Please design the first reduction of a micro servo's gear train, a gear that turns freely on a fixed 0.8 mm steel pin. Take z from the land it rests on.

- Driver: the motor's brass pinion, module 0.2, 10 teeth, 20°, profile shift 0.45, tip 2.56 mm, 3.4 mm away, from z 0.8 to 2.8. Reduce it 2.4:1.
- Driven: a 46-tooth wheel, module 0.2, 25°, profile shift -0.35, tip 9.56 mm, 5.8 mm away, from z 0 to 0.8. It turns 3.83 times slower than this gear.
- Limits: a case wall 2.73 mm from the axis, and a retainer at z 2.3.

It runs at up to 11,250 rpm and passes on 4.1 mN m at stall. Expect grease, damp air and up to 50 °C. We build 200,000 servos a year with one each.

The ratios give 24 teeth to the wheel and 12 to the pinion, moulded in one piece.

The wheel has to sit on top. The 46-tooth wheel comes within about 1 mm of this axis at the bottom, so anything larger than the pinion must pass above it. I start the 1.1 mm wheel at z 1.0, a gap of 0.2 mm. Its tip diameter of 5.08 mm leaves 0.19 mm to the wall.

At stall the pinion's teeth carry 4.1 / 1.2 = 3.4 N. On 0.8 mm of face that is 21 MPa before the form factor, and about 40 MPa with it. Acetal has about 65 MPa, and about 48 at 50 °C, so a stall in the heat has little margin. It runs well on steel at this speed.

The bore is 0.83 mm, for 0.03 mm of play. Total height is 2.1 mm, which leaves 0.2 mm under the retainer. The gate sits in a well 0.3 mm deep in the upper face, so its scar can't rub there.

CAD program (CadQuery, mm):

```python
"""First gear."""

import math
import cadquery as cq

LEAD_IN = 0.3


class Mesh:
    def __init__(self, module, pinion, wheel, pressure_angle, shift, centres, pinion_tip, wheel_tip, face, backlash):
        self.module, self.pinion, self.wheel = module, pinion, wheel
        self.pressure_angle, self.shift, self.centres = pressure_angle, shift, centres
        self.pinion_tip, self.wheel_tip = pinion_tip, wheel_tip
        self.face, self.backlash = face, backlash


MESHES = [
    Mesh(0.2, 10, 24, 20, 0.45, 3.4, 2.56, 5.08, 1.1, 0.03),
    Mesh(0.2, 12, 46, 25, 0.35, 5.8, 2.92, 9.56, 0.8, 0.03),
    Mesh(0.35, 9, 28, 25, 0.4, 6.6, 4.06, 10.5, 1.2, 0.03),
    Mesh(0.35, 9, 28, 25, 0.4, 6.6, 4.06, 10.5, 1.9, 0.02),
    Mesh(0.4, 9, 23, 25, 0.4, 6.6, 4.62, 10.2, 3.8, 0.02),
]
TIP_CLEARANCE, ROOT_ROUND = 0.2, 0.25  # in modules
WHEEL_GAP, TOOTH_CHAMFER = 0.2, 0.15
GEAR_H = {k: MESHES[k - 1].face + WHEEL_GAP + MESHES[k].face + (WHEEL_GAP if k in (2, 3) else 0) for k in (1, 2, 3, 4)}
BORE_PLAY = 0.03
FIRST_PIN_D = 0.8
GATES, GATE_RIM, GEAR_WELL_DEPTH = {1: (1.3, 0.6), 2: (1.8, 0.6), 3: (-2.6, 0.7), 4: (-3, 0.9)}, 0.2, 0.3  # each gear's gate: its place on X and its diameter


def level(z):
    return cq.Workplane("XY", origin=(0, 0, z))


def polar(radius, angle):
    return (radius * math.cos(angle), radius * math.sin(angle))


def involute(angle):
    return math.tan(angle) - angle


def involute_teeth(plane, mesh, count, shift, tip_d, mate_tip_d):
    """A spur gear's outline, with a tooth on +X."""
    module, alpha = mesh.module, math.radians(mesh.pressure_angle)
    base, root, tip = module * count / 2 * math.cos(alpha), mesh.centres - mate_tip_d / 2 - TIP_CLEARANCE * module, tip_d / 2
    at_base = (math.pi / 2 + 2 * shift * math.tan(alpha) - mesh.backlash / module / 2) / count + involute(alpha)

    def half(radius):
        return at_base - involute(math.acos(min(base / radius, 1)))

    foot = root + ROOT_ROUND * module
    radii = [foot + (tip - foot) * k / 4 for k in range(5)]
    step = 2 * math.pi / count
    gear = plane.moveTo(*polar(foot, -half(foot)))
    for k in range(count):
        mid = k * step
        gear = (
            gear.spline([polar(r, mid - half(r)) for r in radii[1:]], includeCurrent=True)
            .threePointArc(polar(tip, mid), polar(tip, mid + half(tip)))
            .spline([polar(r, mid + half(r)) for r in reversed(radii[:-1])], includeCurrent=True)
            .threePointArc(polar(root, mid + step / 2), polar(foot, mid + step - half(foot)))
        )
    return gear.close()


def pinion_teeth(plane, mesh):
    return involute_teeth(plane, mesh, mesh.pinion, mesh.shift, mesh.pinion_tip, mesh.wheel_tip)


def wheel_teeth(plane, mesh):
    alpha, teeth = math.radians(mesh.pressure_angle), mesh.pinion + mesh.wheel
    working = math.acos(mesh.module * teeth / 2 * math.cos(alpha) / mesh.centres)
    shifts = (involute(working) - involute(alpha)) * teeth / (2 * math.tan(alpha))
    return involute_teeth(plane, mesh, mesh.wheel, shifts - mesh.shift, mesh.wheel_tip, mesh.pinion_tip)


def mouth(d, size=LEAD_IN, up=True):
    """The cone that cuts a lead-in at a hole's mouth, which lies on z = 0 and opens up or down."""
    end = -size if up else size
    return (
        cq.Workplane("XZ")
        .polyline([(0, 0), (d / 2 + size, 0), (d / 2, end), (0, end)])
        .close()
        .revolve(360, (0, 0, 0), (0, 1, 0))
    )


def edge_break(d, size, up=True):
    """The ring that chamfers the ends of teeth with tips of diameter d, which lie on z = 0 and face up or down."""
    fall = -2 * size if up else 2 * size
    return (
        cq.Workplane("XZ")
        .polyline([(d / 2 - size, 0), (d / 2 + size, fall), (d / 2 + size, 0)])
        .close()
        .revolve(360, (0, 0, 0), (0, 1, 0))
    )


number = 1
shaft_d = FIRST_PIN_D
wheel_on_top = True

face, height = MESHES[number - 1].face, GEAR_H[number]
wheel = wheel_teeth(level(height - face if wheel_on_top else 0), MESHES[number - 1]).extrude(face)
pinion = pinion_teeth(level(0 if wheel_on_top else face), MESHES[number]).extrude(height - face)
tooth_ends = edge_break(MESHES[number].pinion_tip, TOOTH_CHAMFER, up=not wheel_on_top)
gear = (
    wheel.union(pinion)
    .cut(tooth_ends.translate((0, 0, 0 if wheel_on_top else height)))
    .cut(level(0).circle((shaft_d + BORE_PLAY) / 2).extrude(height))
    .cut(mouth(shaft_d + BORE_PLAY, up=False))
)
# Well in the wheel's free face, which keeps the gate's scar clear of what passes
gate_x, gate_d = GATES[number]
well = (
    level(height - GEAR_WELL_DEPTH if wheel_on_top else 0)
    .center(gate_x, 0)
    .circle(gate_d / 2 + GATE_RIM)
    .extrude(GEAR_WELL_DEPTH)
)

result = gear.cut(well)
```
